- Job: hold an aerial mast upright on the removable nose dome of an unmanned aircraft.
- Datum: the point where the mast's vertical axis meets the outer skin.
- Skin: 2 mm plastic, rounded across a body about 270 mm wide, falling about 12 degrees toward the tail. A pad backs it from inside. The dome ends 23 mm behind the datum, and the fixed skin goes on flush.
- Mast: tube 30 mm across, its lower end about 30 mm above the datum. With its aerial it reaches 480 mm.
- Fixings: four 2.9 mm tapping screws come up from inside, 9.5 mm to each side of the axis both ways, and reach about 9 mm above the skin.
- A 5 mm aerial lead passes up the axis from a 9 mm hole in the skin.
- Load: 8.5 N of wind at 108 km/h, centred 310 mm up, so 2.6 N m at the skin.
- Rain, salt air, sun.
- Quantity: 24 a year.

A vertical socket has to meet a skin that slopes and curves. Sintered PA12 gives that underside directly, with 0.15 mm of clearance, and needs no mould.

The 92 mm flange is square to the skin and spreads the mast's tilt over the thin dome and, past its rear edge, onto the fixed skin. Its rim stands about 2 mm high in front and under 1 mm behind, as the skin's slope eases toward the tail, and more at the sides where the skin falls away. It rises toward the sleeve: 11 mm in from its rear edge it is already 4 mm thick. The sleeve tapers from 48 to 40 mm. Its bore is 30.2 mm wide and about 73 mm deep, so the bonded tube is held over more than twice its diameter. Below the bore's floor only a 9 mm hole remains for the lead, and the tube stands on the ledge.

Four 2.3 mm pilot holes take the screws. Even if only the 19 mm between them resisted the wind, each would pull 2,600 / (2 × 19) = 68 N. A stepped collar tops the sleeve, which also carries a bead and eight small stud heads.

Left dry, the 0.15 mm gap under the flange would lead rain to the holes for lead and screws. So the foot is bedded in silicone sealant: a 2 mm bead, laid in a ring 38 mm across round these holes, on the dome only, so that the dome still comes off. Pressed to 0.15 mm, the bead spreads to about 3.1 / 0.15 = 21 mm wide, and the dome ends only 4 mm behind the ring. The foot is therefore screwed down with the dome off the aircraft. What comes past the dome's edge is wiped away, and the dome goes on when the rest has cured.

CAD program (CadQuery, mm):

```python
"""Front mast foot, drawn in its place on the aircraft: x runs aft from the nose, z up from the ground.
The brief's datum lies at (867, 0, 467.5)."""

import math
import cadquery as cq

BOND = 0.15  # clearance between foot and skin; a ring of sealant fills it round the holes for lead and screws
HULL = [  # x, half width, keel, crown
    (0, 0, 319, 319), (8, 38, 287, 358), (26, 66, 264, 387), (49, 88, 244, 416), (84, 110, 225, 448),
    (130, 129, 211, 482), (175, 141, 203, 508), (225, 149, 200, 529), (290, 154, 199, 546), (393, 156, 200, 553),
    (497, 153, 202, 547), (588, 149, 205, 533), (680, 144, 207, 513), (806, 137, 209, 482), (900, 133, 211, 462),
    (980, 132, 213, 456), (1050, 132, 213, 455), (1116, 132, 189, 455), (1216, 132, 147, 454), (1280, 132, 119, 454),
    (1345, 132, 104, 453), (1640, 132, 104, 453), (1700, 132, 115, 451), (1730, 132, 135, 451), (1746, 132, 168, 450),
    (1758, 132, 205, 450), (1790, 132, 223, 450), (2170, 132, 223, 445), (2475, 120, 223, 443), (2560, 113, 225, 440),
    (2720, 90, 245, 420), (2855, 58, 275, 391), (2900, 45, 288, 378)]
NOSE_SEAM_Z, BODY_SEAM_Z, SHAFT_Z = 319, 307, 333
FULLNESS = [  # x, height of the widest line, fullness above and below it (2 is an ellipse), draft in degrees
    (0, NOSE_SEAM_Z, 2.2, 2.3, 1.5), (1000, NOSE_SEAM_Z, 2.3, 2.4, 1.5), (1110, BODY_SEAM_Z, 2.4, 2.5, 1.5),
    (1345, BODY_SEAM_Z, 2.4, 3, 1.5), (1640, BODY_SEAM_Z, 2.4, 3, 1.5), (1800, BODY_SEAM_Z, 2.4, 2.4, 1.5), (2170, BODY_SEAM_Z, 2.4, 2.4, 1.5),
    (2575, BODY_SEAM_Z, 2.3, 2.2, 1.5), (2780, SHAFT_Z, 2, 2, 0), (2900, SHAFT_Z, 2, 2, 0)]
MAST_SCREW = 9.5
MAST_BEAD = 0.58
PILOT = 2.3


def sin(degrees):
    return math.sin(math.radians(degrees))


def cos(degrees):
    return math.cos(math.radians(degrees))


def glide(table, u):
    """The row at u, on curves that pass through the table's rows and never overshoot them."""
    us = [row[0] for row in table]
    k = min(max(sum(v <= u for v in us) - 1, 0), len(us) - 2)

    def rate(i):
        return [(q - p) / (us[i + 1] - us[i]) for p, q in zip(table[i][1:], table[i + 1][1:])]

    def slope(i):
        if i in (0, len(us) - 1):
            return rate(min(i, len(us) - 2))
        return [2 * p * q / (p + q) if p * q > 0 else 0 for p, q in zip(rate(i - 1), rate(i))]

    h = us[k + 1] - us[k]
    t = (u - us[k]) / h
    return [(1 + 2 * t) * (1 - t) ** 2 * a + t * (1 - t) ** 2 * h * p + t * t * (3 - 2 * t) * b + t * t * (t - 1) * h * q
            for a, b, p, q in zip(table[k][1:], table[k + 1][1:], slope(k), slope(k + 1))]


def hull_lines(inset):
    """Side, keel and crown as fine lines of (x, value, slope)."""
    table = [(math.sqrt(x), *rest) for x, *rest in HULL]
    lines = [[(inset, v, way * math.pi / 2)] for v, way in zip(HULL[0][1:], (1, -1, 1))]
    for k in range(1, 4001):
        u = table[-1][0] * k / 4000
        for line, way, v, ahead in zip(lines, (1, -1, 1), glide(table, u), glide(table, u + 1e-4)):
            slope = math.atan2(ahead - v, 2e-4 * u)
            line.append((u * u + way * inset * math.sin(slope), v - way * inset * math.cos(slope), slope))
    return lines


LINES = {inset: hull_lines(inset) for inset in (0, -BOND)}


def hull_row(x, inset):
    row = []
    for line in LINES[inset]:
        k = min(max(sum(point[0] < x for point in line), 1), len(line) - 1)
        (a, p, _), (b, q, _) = line[k - 1], line[k]
        row.append(p + (q - p) * (x - a) / (b - a))
    return (*row, *glide(FULLNESS, x))


def stations():
    """Where the loft has sections: 32 apart, and gradually closer where the outline turns."""
    lines = LINES[0]
    runs = [max(math.dist(line[k][:2], line[k - 1][:2]) for line in lines) for k in range(30, len(lines[0]))]
    turns = [max(abs(line[k][2] - line[k - 1][2]) for line in lines) for k in range(30, len(lines[0]))]
    steps = [max(min(32, 0.15 * run / (turn + 1e-9)), 5) for run, turn in zip(runs, turns)]
    for order in (range(len(steps)), range(len(steps))[::-1]):
        for before, k in zip(order, order[1:]):
            steps[k] = min(steps[k], steps[before] + 0.2 * runs[k])
    xs, gone = [0.15], 0
    for (x, _, _), run, step in zip(lines[0][30:], runs, steps):
        gone += run / step
        if gone >= 1:
            xs.append(x)
            gone -= 1
    return xs + [xs[-1] + 30]


def hull_point(x, turn, inset=0):
    """turn: 0 on the right side, 90 on the crown, 270 on the keel."""
    half, keel, crown, mid, above, below, draft = hull_row(x, inset)
    high, n = (crown - mid, above) if sin(turn) >= 0 else (mid - keel, below)
    r = (abs(cos(turn)) ** n + abs(sin(turn)) ** n) ** (-1 / n)
    return cq.Vector(x, (half - sin(draft) * high * r * abs(sin(turn))) * r * cos(turn), mid + high * r * sin(turn))


def hull_section(x, inset):
    _, keel, crown, mid, _, _, draft = hull_row(x, inset)
    edges = []
    for way, high in ((1, crown - mid), (-1, mid - keel)):
        points = [hull_point(x, way * 9 * k, inset) for k in range(21)]
        ends = [cq.Vector(0, -sin(draft), way * end) * (high * math.pi / 20) for end in (1, -1)]
        edges.append(cq.Edge.makeSpline(points, tangents=ends, parameters=list(range(21)), scale=False))
    return cq.Wire.assembleEdges(edges)


def hull(x0, x1, inset=0):
    """The solid body from before x0 to past x1, less a skin as thick as inset."""
    xs = stations()
    first = max(sum(x <= x0 for x in xs) - 4, 0)
    last = sum(x <= x1 for x in xs) + 3
    return cq.Solid.makeLoft([hull_section(x, inset) for x in xs[first:last]])


def skin_at(x, turn, inset=0):
    """A place on the skin: z points outward and x aft."""
    aft = hull_point(x + 0.5, turn, inset) - hull_point(x - 0.5, turn, inset)
    around = hull_point(x, turn + 0.2, inset) - hull_point(x, turn - 0.2, inset)
    return cq.Location(cq.Plane(origin=hull_point(x, turn, inset), xDir=aft, normal=around.cross(aft)))


# x, foot's diameter, sleeve's foot and top diameters, sleeve's foot and top heights, tube
x, flange, low_d, top_d, low, top, shaft = 867, 92, 48, 40, 491, 558, 30
crown_z = hull_point(x, 90).z

flare = [(0, -12), (flange / 2, -12), (flange / 2, 3.5), (low_d / 2 + 4, 7), (low_d / 2 - 2, 10), (0, 10)]
foot = cq.Workplane("XZ").polyline(flare).close().revolve(360, (0, 0, 0), (0, 1, 0))
part = cq.Workplane(obj=foot.val().moved(skin_at(x, 90)))

sleeve = [(0, crown_z - 8), (low_d / 2 - 1, crown_z - 8), (low_d / 2 - 1, low), (low_d / 2, low), (top_d / 2, top),
          (shaft / 2 + 3, top), (shaft / 2 + 3, top + 4), (shaft / 2 + 2, top + 4), (shaft / 2 + 2, top + 12), (0, top + 12)]
part = part.union(
    cq.Workplane("XZ", origin=(x, 0, 0)).polyline(sleeve).close().revolve(360, (0, 0, 0), (0, 1, 0)))

rows = [(0.4, (55, 125, 235, 305)), (0.15, (90, 270)), (0.75, (90, 270))]
for up, turns in rows:
    radius = (low_d + up * (top_d - low_d)) / 2
    head = cq.Workplane("YZ", origin=(radius - 2, 0, low + up * (top - low))).circle(4.5 / 2).extrude(3.2)
    for turn in turns:
        part = part.union(head.rotate((0, 0, 0), (0, 0, 1), turn).translate((x, 0, 0)))

part = part.union(cq.Workplane(obj=cq.Solid.makeTorus(
    (low_d + MAST_BEAD * (top_d - low_d)) / 2 - 0.5, 1.5,
    cq.Vector(x, 0, low + MAST_BEAD * (top - low)), cq.Vector(0, 0, 1))))

part = part.cut(cq.Workplane(obj=hull(x - 60, x + 60, -BOND)))
part = part.cut(cq.Workplane("XY", origin=(x, 0, low + 6)).circle((shaft + 0.2) / 2).extrude(top + 13 - (low + 6)))
part = part.cut(cq.Workplane("XY", origin=(x, 0, 400)).circle(9 / 2).extrude(top - 400))

# The four screws that come up from below into the mast's foot
part = part.cut(
    cq.Workplane("XY", origin=(x, 0, round(crown_z) - 10))
    .rarray(2 * MAST_SCREW, 2 * MAST_SCREW, 2, 2)
    .circle(PILOT / 2)
    .extrude(22))

result = part
```
